Design the spring that holds and presses one carbon brush of a small motor against a 6 mm commutator, with about 0.6 N when new and still about 0.3 N once 2 of its 4 mm have worn away. With the shaft's axis as datum, the brush's back stands 7 mm up on the centre line and has a tenon 2.1 × 1.9 mm and 1 mm long; the spring is fixed to a terminal's upright face, 10.75 mm to the side, by two 1 mm rivets 0.3 and 2.9 mm below the axis; that face backs the spring up to 1.4 mm above the axis. The brush's own pigtail carries the current, the air reaches about 100 °C, and 200,000 are needed a year.

The force must fall slowly with wear, so the leaf is long and soft: phosphor bronze, 0.15 mm thick and 4.4 mm wide. It rises along the terminal, turns through two 45° knees of 1 mm radius, and crosses behind the brush.

The first knee is bent 22° further than it sits, which is about 3.8 mm at the brush. I estimate 0.6 N from that, to be tested; with 2 mm worn away about half remains. The upright part sees about 400 MPa, which hard bronze strip bears.

The brush needs no solder or glue. Two tongues, 1.3 mm wide, stand into a window with 2 mm between their tips and bite the 2.1 mm tenon like a push nut. The two rivet holes stop the leaf from turning. They are 1.05 mm, because holes of the rivets' own size, 1 mm, leave no play for the rivets to enter; the rivets swell to fill them when set. The same rivets pass through the terminal, so I ask its designer for 1.05 mm holes there too. Piercing, parting and bending all run on one multi-slide.

CAD program (build123d, mm):

```python
"""Brush leaf, as it sits under load; z runs along the shaft's axis and y is up. It is made with its first knee bent 22 degrees further."""

from build123d import *

COMM_D = 6
TERMINAL_SPACING = 22
TERMINAL_W = 2.8
TERMINAL_T = 0.5
FOOT_W = 6
RIVET_HOLE = 1.05  # lets the 1 mm rivets enter; they swell to fill it when set
RIVET_SPACING = 2.6
LEAF_T, LEAF_W, LEAF_BEND, LEAF_TAIL, LEAF_TIP, LEAF_KNEE = 0.15, 4.4, 1, 4.4, 3.5, 5
BRUSH_L = 4
TENON_W = 2
TONGUE_W = 1.3
TONGUE_L = 0.9
LEAF_X = (TERMINAL_SPACING - TERMINAL_T) / 2 - LEAF_T
LEAF_Y = COMM_D / 2 + BRUSH_L
FOOT_Y = (TERMINAL_W - FOOT_W) / 2  # middle of the terminal's foot, whose upper edge is 1.4 above the axis
RIVET_YS = (FOOT_Y + RIVET_SPACING / 2, FOOT_Y - RIVET_SPACING / 2)


def leaf_line():
    """The leaf's inner face: root, two knees of 45 degrees, tip."""
    return [(LEAF_X, -LEAF_TAIL), (LEAF_X, LEAF_KNEE), (LEAF_X - LEAF_Y + LEAF_KNEE, LEAF_Y), (-LEAF_TIP, LEAF_Y)]


def brush_window():
    """(along, across): two tongues stand into it, and bite the brush's tenon like a push nut."""
    a, b = TENON_W / 2, TONGUE_W / 2
    end = [(a + TONGUE_L, -a), (a + TONGUE_L, -b), (a, -b), (a, b), (a + TONGUE_L, b), (a + TONGUE_L, a)]
    return end + [(-x, -y) for x, y in end]


with BuildPart() as leaf:
    with BuildSketch():
        with BuildLine():
            FilletPolyline(leaf_line(), radius=LEAF_BEND)
            offset(amount=LEAF_T, side=Side.RIGHT)
        make_face()
    extrude(amount=LEAF_W / 2, both=True)
    with BuildSketch(Plane.YZ.offset(LEAF_X)):
        with Locations([(y, 0) for y in RIVET_YS]):
            Circle(RIVET_HOLE / 2)
    extrude(amount=LEAF_T, mode=Mode.SUBTRACT)
    with BuildSketch(Plane.XZ.offset(-LEAF_Y)):
        with BuildLine():
            FilletPolyline(brush_window(), radius=LEAF_T / 2, close=True)
        make_face()
    extrude(amount=-LEAF_T, mode=Mode.SUBTRACT)

result = leaf.part
```
